This box on a robot's base joins the controller's cables to the arm's harness and carries the brake release. Datum: centre of its back; x across, y up, z outward.

- Behind: a flat saddle 2 mm away, with four M4 threads at x ±36, y −6 and 33. Foam fills the gap. The harness comes through Ø22 at y 15.
- In front, at z 56: a lid of 118 × 104, with M4 screws on 107 × 93 and a 1 mm gasket to be squeezed to 0.8.
- Inside: a terminal strip 84 × 22 × 32 at (6, −27), on M3 screws at (−30, −23) and (42, −23), and a warm resistor 28 × 27 × 14 at (−29, 14), on M3 screws at (−38.9, 4.85) and (−19.1, 23.15).
- Left wall, y −21, z 12: a snap-in rocker, cutout 13 × 19.4 in a 3 mm panel. It stands 4.5 mm high and must lie at least 2 mm below the surface.
- Right wall, y 12, z 30: a five-way selector of the axis that the rocker frees (run, J1, J2, J3, wrist), 30° a step, with an M10 bush and a Ø3 peg 9.5 mm below it, in a 3 mm panel.

Splashes and knocks are normal. 150 a year.

I mill the box from 6061-T6 and paint it. At 150 a year a casting die wouldn't pay, and the aluminium floor also carries off the resistor's heat.

The outline follows the lid, 118 × 104. Most walls are 3 mm and the floor is 4 mm, enough for the M3 threads of strip and resistor. The left wall is 10 mm thick. A 19 × 25 well, 7 mm deep, leaves the 3 mm panel that the rocker snaps into and sinks it 2.5 mm below the surface. The room's corners are cut off by 15 mm, but the lower left one by only 10. At 15 its rounding would reach behind the cutout's lower end and thicken the panel there to 3.3 mm, and the rocker might not catch at that end; at 10 the flat panel runs 2 mm past the cutout.

Metal left in the room's corners takes the four M4 lid threads, and the 15 mm corner radius suits a stout cutter.

Both gaskets need a fixed squeeze. Round each screw a Ø7.5 land stands proud, 2 mm at the back and 0.8 mm at the lid. The screws clamp metal to metal, and the gaskets only seal. Five shallow ticks round the selector mark its positions. Ticks alone wouldn't say which axis each one frees, and the wrong link could sink onto someone. So 0, 1, 2, 3 and W are engraved beside them, in this order from the back to the lid (0 is run), 4 mm high and 22 mm from the selector's centre.

CAD program (CadQuery, mm):

```python
"""Junction box."""

import math
import cadquery as cq

SADDLE_X = 96
BOX_X, BOX_W, BOX_H, BOX_Z, BOX_R = 98, 118, 104, 65, 4
BOX_L = 56
BOX_WALL = 3
BOX_FLOOR = 4
BOX_POCKET_R = 15
BOX_SCREWS = [(x, y) for x in (-36, 36) for y in (-6, 33)]  # across and up, from the middle
LID_SCREWS, LID_POST = (107, 93), 15
LAND_D = 7.5
WAY_Z, WAY_D = 80, 22  # harness way through box, saddle and base
GLAND_Z = 38
STRIP_SCREWS = 72
STRIP_ASIDE = 6
SWITCH_AT, SWITCH_CUT = (12, -21), (13, 19.4)  # brake release: along the box, and from its middle height
SWITCH_WELL, SWITCH_SUNK = (19, 25), 7  # the rocker lies 2.5 under the wall's face, out of a knock's way
SWITCH_POST = 10  # the room's corner below the rocker is cut off by less than LID_POST, so that the panel is flat past the cutout
SELECTOR_AT = (30, 12)
SELECTOR_M = 10
SELECTOR_PEG = (3, 9.5)
SELECTOR_STEP = 30
SELECTOR_WAYS = 5
TICK = (5, 1.2, 0.3)
TICK_R = 16
MARK_R, MARK_W = 22, 0.6  # the positions' names: from the selector's centre, and width of a stroke
MARKS = [(0, [(-1, -1.7), (1, -1.7), (1, 1.7), (-1, 1.7), (-1, -1.7)]),  # 0, run
         (1, [(-0.7, 1.7), (0, 1.7), (0, -1.7)]), (1, [(-0.7, -1.7), (0.7, -1.7)]),  # 1
         (2, [(-1, 1.7), (1, 1.7), (1, 0), (-1, 0), (-1, -1.7), (1, -1.7)]),  # 2
         (3, [(-1, 1.7), (1, 1.7), (1, -1.7), (-1, -1.7)]), (3, [(-1, 0), (1, 0)]),  # 3
         (4, [(-2, 1.6), (-1, -1.6), (0, 0.5), (1, -1.6), (2, 1.6)])]  # W, wrist
RESISTOR_AT = (-29, 14)
RESISTOR_SCREWS = (19.8, 18.3)
GASKET_GAP = 0.8
PITCH = {2: 0.4, 2.5: 0.45, 3: 0.5, 4: 0.7, 5: 0.8, 6: 1, 10: 1.5}
CORE = {2.5: 2.05, 3: 2.5, 4: 3.3, 5: 4.2, 6: 5, 10: 8.5}
CLEAR = {2.5: 2.9, 3: 3.4, 4: 4.5, 5: 5.5, 6: 6.6, 10: 11}

BOX_GAP, BOX_RIM = BOX_X - SADDLE_X, BOX_L - GASKET_GAP
SWITCH_PLACE = cq.Plane((SWITCH_SUNK - BOX_W / 2, SWITCH_AT[1], SWITCH_AT[0]), (0, 0, 1), (-1, 0, 0))
SELECTOR_PLACE = cq.Plane((BOX_W / 2, SELECTOR_AT[1], SELECTOR_AT[0]), (0, 1, 0), (1, 0, 0))  # its x points up
SELECTOR_ANGLES = [(k - (SELECTOR_WAYS - 1) / 2) * SELECTOR_STEP for k in range(SELECTOR_WAYS)]


def box_room():
    """The room, which keeps a post in each corner for the lid's screws. Its wall is thicker on the switch's side."""
    left, right = SWITCH_SUNK + BOX_WALL - BOX_W / 2, BOX_W / 2 - BOX_WALL
    top = BOX_H / 2 - BOX_WALL
    return (
        cq.Workplane(origin=(0, 0, BOX_FLOOR))
        .polyline([
            (left + SWITCH_POST, -top), (right - LID_POST, -top),
            (right, LID_POST - top), (right, top - LID_POST),
            (right - LID_POST, top), (left + LID_POST, top),
            (left, top - LID_POST), (left, SWITCH_POST - top),  # the corner below the switch
        ])
        .close()
        .extrude(BOX_L)
        .edges("|Z").fillet(BOX_POCKET_R)
    )


def floor_holes(d, depth, at):
    return cq.Workplane(origin=(0, 0, BOX_FLOOR)).pushPoints(at).circle(d / 2).extrude(-depth)


def lid_holes(d=4, depth=11):
    """Blind tapped holes, each with its core drilled on past the thread."""
    drilled = depth + 3 * PITCH[d]
    tool = (
        cq.Workplane("XZ")
        .polyline([(0, 1), (d / 2, 1), (d / 2, -depth), (CORE[d] / 2, -depth),
                   (CORE[d] / 2, -drilled), (0, -drilled - 0.3 * CORE[d])])
        .close()
        .revolve(360, (0, 0), (0, 1))
        .val()
    )
    return (
        cq.Workplane(origin=(0, 0, BOX_L))
        .rarray(*LID_SCREWS, 2, 2)
        .eachpoint(lambda at: tool.moved(at), True)
    )


def selector_marks():
    """The positions' names, upright beyond their ticks, in straight strokes."""
    marks = cq.Sketch()
    for k, line in MARKS:
        angle = SELECTOR_ANGLES[k]
        upright = (
            cq.Location((0, 0, 0), (0, 0, 1), angle)
            * cq.Location((MARK_R, 0, 0))
            * cq.Location((0, 0, 0), (0, 0, 1), -90 - angle)
        )
        for (x, y), (u, v) in zip(line, line[1:]):
            turn = math.degrees(math.atan2(v - y, u - x))
            stroke = cq.Location(((x + u) / 2, (y + v) / 2, 0), (0, 0, 1), turn)
            marks = marks.push([upright * stroke]).rect(math.hypot(u - x, v - y) + MARK_W, MARK_W)
    return marks.reset().clean()


def make_junction_box():
    box = (
        cq.Workplane()
        .box(BOX_W, BOX_H, BOX_RIM, centered=(True, True, False))
        .edges("|Z").fillet(BOX_R)
    )
    lid_lands = cq.Workplane(origin=(0, 0, BOX_RIM)).rarray(*LID_SCREWS, 2, 2).circle(LAND_D / 2).extrude(GASKET_GAP)
    saddle_lands = cq.Workplane().pushPoints(BOX_SCREWS).circle(LAND_D / 2).extrude(-BOX_GAP)
    box = box.union(lid_lands).union(saddle_lands).cut(box_room())

    switch_well = cq.Workplane(SWITCH_PLACE).rect(*SWITCH_WELL).extrude(SWITCH_SUNK).edges("|X").fillet(3.5)
    switch_window = cq.Workplane(SWITCH_PLACE).rect(*SWITCH_CUT).extrude(-BOX_WALL - 1).edges("|X").fillet(1.5)
    box = box.cut(switch_well).cut(switch_window)

    selector_ticks = (
        cq.Workplane(SELECTOR_PLACE)
        .polarArray(TICK_R, SELECTOR_ANGLES[0], SELECTOR_STEP, SELECTOR_WAYS, fill=False)
        .slot2D(*TICK[:2])
        .extrude(-TICK[2])
    )
    names = cq.Workplane(SELECTOR_PLACE).placeSketch(selector_marks()).extrude(-TICK[2])
    box = box.cut(selector_ticks).cut(names)

    strip_screws = [(STRIP_ASIDE + s * STRIP_SCREWS / 2, GLAND_Z - BOX_Z + 4) for s in (-1, 1)]
    resistor_screws = [(RESISTOR_AT[0] + s * RESISTOR_SCREWS[0] / 2, RESISTOR_AT[1] + s * RESISTOR_SCREWS[1] / 2)
                       for s in (-1, 1)]
    box = (
        box.cut(floor_holes(CLEAR[4], BOX_FLOOR + BOX_GAP, BOX_SCREWS))
        .cut(floor_holes(WAY_D, BOX_FLOOR, [(0, WAY_Z - BOX_Z)]))
        .cut(floor_holes(3, BOX_FLOOR, strip_screws + resistor_screws))
        .cut(lid_holes())
    )

    # for the selector's bush, and for the peg that clocks it
    bush = cq.Workplane(SELECTOR_PLACE).circle((SELECTOR_M + 0.2) / 2).extrude(-BOX_WALL)
    peg = cq.Workplane(SELECTOR_PLACE).center(-SELECTOR_PEG[1], 0).circle((SELECTOR_PEG[0] + 0.2) / 2).extrude(-BOX_WALL)
    return box.cut(bush).cut(peg)


result = make_junction_box()
```
